Two rods keep the tool plate of an air cylinder from turning. They stand 79.9 mm apart, diagonally across the plate, and slide in the fixed body; 10,000 are needed a year.

Measured from the plate's back, towards the body:

- the plate has a recess 10.1 mm wide and 1.5 mm deep for the rod, and an M6 screw that reaches 12 mm into it;
- a lined bush, 10 mm bore and 12 mm long, starts at 8.5 mm when retracted and at 23.5 mm when extended;
- behind the bush the rod runs in a hole of at least 10.5 mm, and a fixed screw ends it at 44.5 mm when retracted. Allow 0.8 mm of overshoot.

The plate carries 3 N·m, or 38 N across each rod, and each rod may also take up to 49 N of the tool's weight. The rod must be held against turning while its screw is tightened, must enter the bush without scoring it, and must not rust in damp air.

The load is small. Even if 38 + 49 N act together, 29.5 mm from the bush's middle at full stroke, the weakest section, at the spanner flats, sees only about 30 MPa. Free-cutting 303 stainless is therefore enough: turned, tapped, flats milled, then ground to 9.97 mm. That leaves 0.03 mm of play in the bush.

The length of 43.5 mm follows from both ends of travel. Retracted, the rod stops 2.5 mm short of the fixed screw. Extended, it still fills the whole bush and reaches 6.5 mm past it.

The free end has a slim 30° chamfer, 0.8 mm long, to enter the lining without cutting it. At the plate end, M6 is tapped 14 mm deep for the 12 mm of screw.

Two flats, 9 mm across and 5 mm long, take a thin spanner in the gap behind the plate. They stop 1 mm short of the end, so the rod bears on a full ring.

The model, in build123d:

```python
"""Guide rod. The free end is z = 0."""

import math
from build123d import *

COVER_T = 15
BARREL_L = 34
YOKE_GAP = 8  # front cover to yoke, retracted
BODY_L = 2 * COVER_T + BARREL_L
CENTRE = [(0, 0)]
EDGE = 0.3  # chamfer at the mouth of a hole
LEAD_ANGLE = 30  # of the free end's chamfer, to the rod's axis; it leads the rod into the bush
LEAD_SLOPE = math.tan(math.radians(LEAD_ANGLE))
DRILL_POINT = 140
M6 = (6, 1, 5)
HEAD_SEAT_DEPTH = 8
GUIDE_D = 10
ROD_PLAY = 0.03  # off each rod, for an f8 fit
SHANK_L = 19.5
PILOT_DEPTH = 1.5  # each guide rod stands so deep in the yoke, and the two locate and clock it
ROD_END = BODY_L + YOKE_GAP
ROD_LEAD = 0.8
GUIDE_FLATS_AF = 9
FLATS_L = 5
FLATS_BACK = FLATS_L + 1  # they stop short of the end, so that each rod bears on a whole ring
GUIDE_GAP = 2.5  # to the rear flange screw
GUIDE_END = ROD_END + PILOT_DEPTH
GUIDE_L = GUIDE_END - HEAD_SEAT_DEPTH - SHANK_L - GUIDE_GAP
GUIDE_TAP = (14, 17)


def half_section(*points):
    """Half a round piece's section, from (radius, height) points."""
    with BuildSketch(Plane.XZ) as half:
        with BuildLine():
            Polyline(*points, close=True)
        make_face()
    return half.sketch


def from_above(z, places=CENTRE):
    return [Location((x, y, z)) for x, y in places]


def drilled(d, depth):
    """A blind hole with the drill's point, from z = 0 downward."""
    point = d / 2 / math.tan(math.radians(DRILL_POINT / 2))
    with BuildPart() as hole:
        revolve(half_section((0, 0), (d / 2, 0), (d / 2, -depth), (0, -depth - point)), Axis.Z)
    return hole.part


def spanner_flats(rod_l, across):
    """What is cut from a rod to hold it while its screw is tightened."""
    with BuildPart() as flats:
        with Locations((0, 0, rod_l - FLATS_BACK)):
            with PolarLocations(across / 2, 2):
                Box(across, across, FLATS_L, align=(Align.MIN, Align.CENTER, Align.MIN))
    return flats.part


r, (tap_l, drill_l) = (GUIDE_D - ROD_PLAY) / 2, GUIDE_TAP
with BuildPart() as rod:
    revolve(half_section((0, 0), (r - ROD_LEAD * LEAD_SLOPE, 0), (r, ROD_LEAD), (r, GUIDE_L - EDGE), (r - EDGE, GUIDE_L), (0, GUIDE_L)), Axis.Z)
    with Locations(from_above(GUIDE_L)):
        add(drilled(M6[2], drill_l), mode=Mode.SUBTRACT)
        CounterSinkHole(M6[0] / 2, M6[0] / 2 + EDGE, tap_l, 90)
    add(spanner_flats(GUIDE_L, GUIDE_FLATS_AF), mode=Mode.SUBTRACT)

result = rod.part
```
